Rubble falls on the hydraulic cylinder that lowers a demolition machine's stabiliser, and this cover protects its barrel, valve and rod. Take the cylinder's base pin axis as datum, with x along the rod. The barrel is 60 mm in diameter and ends at x = 152; two pads with M6 threads stand on top at x = 55 and 125, their faces 37 mm above the axis. A valve block on one flank spans x = 100 to 150, reaches 45 mm sideways and 24 up and down. The cover moves with the barrel between two plates whose inner faces are 54 mm either side. Through these plates, from 42 mm outward, go pivot tubes of 44 mm diameter; with the cylinder fully out, their axis comes to x = 79, 63 mm below the barrel's. Round the base pin, from 28 mm outward, are fixed tubes of 44 mm diameter. At the rod end, bosses of 36 mm diameter come as close as x = 243. Make 300 a year.

A channel open at the bottom covers the top and both flanks and lets dirt fall out. I cut it from 3 mm S235 and bend it twice; the mild steel takes the 4 mm inner radius easily.

It is 102 mm wide outside, which leaves 3 mm to the plates on each side and 3 mm inside to the valve block. It runs 226 mm from the base pin, so it also covers the rod next to the barrel.

The flanks follow what moves near them. Over the first 33 mm they end 28 mm above the axis, clear of the 22 mm radius of the fixed tubes. From there to x = 115 they reach 38 mm below the axis, which leaves 3 mm to the pivot tubes when the cylinder is fully out. Then they rise to 20 mm above it, because with the cylinder closed the bosses reach back to x = 225, just under that edge. This leaves the valve's lower front corner bare.

Two 6.6 mm holes take the M6 screws on the barrel's pads.

The part in CadQuery (millimetres):

```python
"""Cylinder shield."""

import cadquery as cq

LEG_Y = 62
LEG_T = 8
SHIELD_TOP, SHIELD_T, SHIELD_SCREWS = 40, 3, (55, 125)
BEND_R = 4  # inner radius


def make_cylinder_shield():
    half, low, end = LEG_Y - LEG_T - 3, -38, 226

    # The bent plate, open at the bottom
    base = cq.Workplane("XY", origin=(0, 0, low))
    inside = (
        base.box(end, 2 * (half - SHIELD_T), SHIELD_TOP - SHIELD_T - low, centered=(False, True, False))
        .edges("|X and >Z")
        .fillet(BEND_R)
    )
    shield = (
        base.box(end, 2 * half, SHIELD_TOP - low, centered=(False, True, False))
        .edges("|X and >Z")
        .fillet(BEND_R + SHIELD_T)
        .cut(inside)
    )

    # The side outline, with its rounded corners (x, z, radius)
    side = (
        cq.Workplane("XZ")
        .polyline([(0, 50), (0, 28), (33, 28), (33, low), (115, low), (196, 20), (end, 20), (end, 50)])
        .close()
        .extrude(LEG_Y, both=True)
    )
    for x, z, radius in [(33, 28, 20), (33, low, 8), (115, low, 30), (196, 20, 10)]:
        side = side.edges("|Y").edges(cq.selectors.NearestToPointSelector((x, 0, z))).fillet(radius)
    shield = shield.intersect(side)

    return (
        shield.faces(">Z")
        .workplane(origin=(0, 0, SHIELD_TOP))
        .pushPoints([(x, 0) for x in SHIELD_SCREWS])
        .hole(6.6)
    )


result = make_cylinder_shield()
```
